- One of the two plates that join thigh and shin at a robot's double knee. It is the link that the thigh's and the shin's parallelograms share; each is bent by its own servo.
- Datum: midway between the knee axes; z up, y rearward.
- Knee axes at y 0, z ±16.5. At each a servo horn or hub, 22 in diameter, offers eight M2 threads on a 17 circle; a retaining screw in the middle must stay reachable, and the hub's has a washer, 7 in diameter, that goes in once the plate is on.
- Follower pivots at y 47, z ±7.5. Each is a stub with a flange of 14.5 × 2 on the plate's outside, a 5 mm pilot and four M2 screws on a 10 circle, at 45°.
- Beside the knee axes a leg guard stands 4.5 mm outside the horns' face, and 6.5 mm where the follower stubs swing under it as the knee bends; screw heads are 1.6 high.
- Loads at stall: 6.6 N m at a horn, 320 N at a follower pivot.
- Needed: 80 a year.

Both horns bear on the plate's inner face and both stub flanges on its outer face, so a flat plate does it: 2 mm 5052, laser-cut, with the pilot holes reamed and the stub threads tapped. With a 1.6 mm screw head it takes 3.6 of the 4.5 mm under the guard. At the followers the stub's flange makes that 5.6 of 6.5 mm.

At stall each of the eight horn screws takes 6.6 / (8 × 0.0085) = 97 N. The follower's 320 N goes through the 5 mm pilot, at 320 / (5 × 1.7) = 38 MPa beside the hole's 0.3 chamfer, so the small screws only hold the flange down. The two flanges stand 0.5 mm apart.

Eyes of 9.5 leave the retaining screws open and let the hub's washer through. The outline, 69 × 66, tapers toward the followers. Two windows and a slot lighten the middle and leave bars 4.5 mm wide between them. The plate is symmetrical about its middle, so the same piece turned over serves on the other side of the leg.

The model, in CadQuery:

```python
"""Knee plate, drawn flat: x is the brief's y, and y its z. The horns bear on z = 0, the stubs' flanges on z = THICK."""

import cadquery as cq

THICK = 2
M2 = 2
M2_CLEAR = 2.2
LEAD_IN = 0.3
HORN_PCD, HORN_EYE = 17, 9.5  # Kondo KRS-6003HV
KNEE_GAP = 33
FOLLOW = (47, -9)  # the upper follower pivot from the upper knee axis, rearward and up; the lower one mirrors it
STUB_PCD = 10
STUB_PILOT = 5
KNEE_SIDE = [(-13, 26, 10), (-3, 33, 8), (28, 33, 6), (56, 17, 6)]
KNEE_WINDOW = [(14, 7), (36, 7), (36, 14), (25, 22), (14, 22)]
KNEE_WINDOW_R = 2
KNEE_SLOT = (25, 23, 5)

side = [(x, y) for x, y, r in KNEE_SIDE]
part = cq.Workplane("XY").polyline(side + [(x, -y) for x, y in reversed(side)]).close().extrude(THICK)
for x, y, r in KNEE_SIDE:
    for s in (-1, 1):
        corner = cq.selectors.NearestToPointSelector((x, s * y, THICK / 2))
        part = part.edges("|Z").edges(corner).fillet(r)

window = cq.Workplane("XY").polyline(KNEE_WINDOW).close().extrude(THICK).edges("|Z").fillet(KNEE_WINDOW_R)
slot = cq.Workplane("XY").center(KNEE_SLOT[0], 0).slot2D(*KNEE_SLOT[1:]).extrude(THICK)
part = part.cut(window).cut(window.mirror("XZ")).cut(slot)

for s in (-1, 1):
    horn = (0, s * KNEE_GAP / 2, THICK)
    stub = (FOLLOW[0], s * (KNEE_GAP / 2 + FOLLOW[1]), THICK)
    part = (
        part
        .faces(">Z").workplane(origin=horn).hole(HORN_EYE)
        .faces(">Z").workplane(origin=horn).polarArray(HORN_PCD / 2, 0, 360, 8).hole(M2_CLEAR)
        .faces(">Z").workplane(origin=stub).cskHole(STUB_PILOT, STUB_PILOT + 2 * LEAD_IN, 90)
        .faces(">Z").workplane(origin=stub).polarArray(STUB_PCD / 2, 45, 360, 4).hole(M2)
    )

result = part
```
